The innermost mast stage has a hydraulic ram standing between its two rails, and this part closes the rails' lower ends and carries the ram. Measure from the ram's axis. The rails' ends lie 249 to 305 mm to each side, from 100 mm behind to 80 mm ahead. The barrel is 100 mm across, is held by one M16 screw from below, and pushes down with up to 63 kN. A steel rib, 70 mm deep and 20 mm thick, will run underneath, 16 to 36 mm ahead. A position sensor stands on top, on four M5 screws at 124 and 206 mm to the right, 10 mm behind and 30 mm ahead. The fork carriage comes down 52 mm ahead. 120 a year.

The ram pushes in the middle of a 498 mm gap: 63 kN x 0.498 m / 4 = 7.8 kN m. A 25 mm plate of this depth would see about 625 N/mm² beside its screw hole by itself, and yield. Together with the rib it works as one section, with about 180 N/mm² at the rib's lower edge and less in the plate, so S355 is enough.

The plate is 594 mm wide, which puts 48 mm of it under each rail and leaves 8 mm of the rail's end for a weld. It runs from 96 mm behind the ram to 42 mm ahead, where it stays 10 mm clear of the carriage.

It is flat, so laser cutting gives the outline. The 17.5 mm screw hole and the four M5 threads are made in a jig after welding, so that ram and sensor stand true to the finished rails.

The model, in CadQuery:

```python
"""Inner foot. The ram's axis stands at x = 0, y = RAM_Y; +X is right, +Y ahead, and z = 0 is the plate's underside."""

import cadquery as cq

RAIL_W = 180
RAIL_H = 56
RAIL_GAP = 4
MAST_Y = 1980
OUTER_X = 425
INNER_X = OUTER_X - 2 * (RAIL_H + RAIL_GAP)
MAST_REAR = MAST_Y - RAIL_W / 2
PLATE_T = 25
RAM_Y = 1990
FOOT_FRONT = 2032
DRAW_WIRE = (100, 60, 46)
FREE_WIRE_AT = (165, 2000)
CLEAR = {3: 3.4, 4: 4.5, 5: 5.5, 6: 6.6, 8: 9, 10: 11, 12: 13.5, 16: 17.5, 20: 22}


def unit_holes(size, centre=(0, 0)):
    """The four fixing holes in the flange of a bought unit."""
    return [(centre[0] + i * (size[0] / 2 - 9), centre[1] + j * (size[1] / 2 - 10)) for i in (-1, 1) for j in (-1, 1)]


result = (
    cq.Workplane("XY", origin=(0, MAST_REAR + 4, 0))
    .box(2 * (INNER_X - 8), FOOT_FRONT - (MAST_REAR + 4), PLATE_T, centered=(True, False, False))
    .edges("|Z")
    .fillet(5)
    .faces(">Z")
    .workplane(origin=(0, 0, PLATE_T))
    .pushPoints([(0, RAM_Y)])
    .hole(CLEAR[16])
    .pushPoints(unit_holes(DRAW_WIRE, FREE_WIRE_AT))
    .hole(5)
)
```
